The scissors of a warp tying machine have two moving blades, one above and one below, which cut against a fixed one. This spring presses each moving blade sideways onto the cutting plane with 2 N.

It mounts on a bar 6 mm high whose side face lies in that plane. The bar has two M2 threads at middle height, 5 mm apart. Take the front one as datum.

The blades are 0.9 mm thick and lie on the same plane. Their rear edges are 15 mm ahead of the datum. Press on them 23 mm ahead: there each blade always covers the heights from 7 to 14.5 mm from the middle, though it swings about 5 mm at every cut.

Blades are changed from the front, with the spring in place, and must slide under it. It sees up to 600 cuts a minute, cut fluff and oil. We need 300 a year.

Both blades need their own 2 N, so one piece of 0.5 mm spring steel carries two separate fingers. It is laser cut and bent, and two M2 screws through 2.2 mm holes hold its foot.

Each finger is 4.5 mm wide and lies 8.5 to 13 mm from the middle, on metal that the blade always covers. It steps out 2.5 mm to pass the blade's rear edge, then comes down on the blade 23 mm ahead of the front screw. The last 4 mm turn outward again, so that a new blade pushed in from the front can lift the finger by itself. They rise 1.6 mm above the fitted blade: without a blade the preloaded tip springs in by 1.1 mm, which still leaves it 0.5 mm clear of the new blade's face. With a rise of only 0.5 mm the tip would lie 0.6 mm below that face, and the new blade would butt against it.

Over about 21 mm of free length, 2 N bends a finger by 2 x 21³ / (3 x 206,000 x 0.047) = 0.64 mm. The foot is held only on the 6 mm bar, and the 5.5 mm between bar and finger twists by 2 x 26 x 5.5 / (79,000 x 0.44) = 0.008 rad. Over the 26 mm from the foot's middle to the blade that adds 0.2 mm, so the preload takes 0.85 mm. The program draws the free shape, to which the spring is bent: where the finger meets the blade, it lies 0.85 mm further in than when fitted. A spring bent to the fitted shape would press with almost nothing. The stress is 2 x 21 / 0.19 = about 220 MPa, low for spring steel at 600 cuts a minute.

CAD program (CadQuery, mm):

```python
"""Scissor spring."""

from math import atan2, cos, degrees, radians, sin
import cadquery as cq

MID_Z = 82
BLADE_T = 0.9
SCISSOR_SPRING_T, SCISSOR_SPRING_SCREWS = 0.5, [(33, MID_Z), (38, MID_Z)]
SCISSOR_PRELOAD = 0.85  # how far a fitted blade presses its finger out
TONGUE_X = (-2.5, 1, 10.5, 13)


def polar(r, angle, about=(0, 0)):
    return about[0] + r * cos(radians(angle)), about[1] + r * sin(radians(angle))


def heading(a, b):
    return degrees(atan2(b[1] - a[1], b[0] - a[0]))


def band(t, path, start, end):
    """Bent sheet, t thick, about its middle line; a corner's third figure is its radius on that line."""
    ways = [heading(a, b) for a, b in zip(path, path[1:])]
    sides = {1: [], -1: []}
    bends = []
    for point, come, go in zip(path, ways[:1] + ways, ways + ways[-1:]):
        bend = (go - come + 180) % 360 - 180
        for side, corners in sides.items():
            place = polar(side * t / 2 / cos(radians(bend / 2)), come + bend / 2 + 90, point[:2])
            corners.append(place)
            if len(point) > 2:
                bends.append((place, point[2] - side * t / 2 * (1 if bend > 0 else -1)))

    sheet = (
        cq.Workplane("XY", origin=(0, 0, start))
        .polyline(sides[1] + sides[-1][::-1])
        .close()
        .extrude(end - start)
    )
    for (x, y), radius in bends:
        corner = cq.selectors.NearestToPointSelector((x, y, (start + end) / 2))
        sheet = sheet.edges(corner).fillet(radius)
    return sheet


def make_scissor_spring():
    """A finger on each moving blade keeps it on the fixed one with 2 N. Drawn free, as it is made: the fitted blades press the fingers out.

    Placed as in the machine: the cutting plane is x = 13, the front screw is at y = 33, z = 82, and the front is toward -y.
    """
    t, r = SCISSOR_SPRING_T, 2.5
    foot, (front, _), (rear, _) = TONGUE_X[-1] + t / 2, *SCISSOR_SPRING_SCREWS
    path = [
        (foot, rear + 3),
        (foot, front - 4, r),
        (foot + 2.5, front - 10, r),
        (foot + BLADE_T - SCISSOR_PRELOAD - 0.08, 10, r),  # 0.08 makes up for the rounded corner
        (foot + BLADE_T + 0.5, 6),  # clears the face of a new blade by 0.5; fitted, it rises 1.6
    ]
    spring = band(t, path, MID_Z - 13, MID_Z + 13)
    pocket = (
        cq.Workplane("XY", origin=(0, 0, MID_Z))
        .box(20, front - 2.5, 17, centered=(False, False, True))
        .edges("|X")
        .fillet(1)
    )
    holes = cq.Workplane("YZ").pushPoints(SCISSOR_SPRING_SCREWS).circle(2.2 / 2).extrude(20)
    return spring.cut(pocket).cut(holes)


result = make_scissor_spring()
```
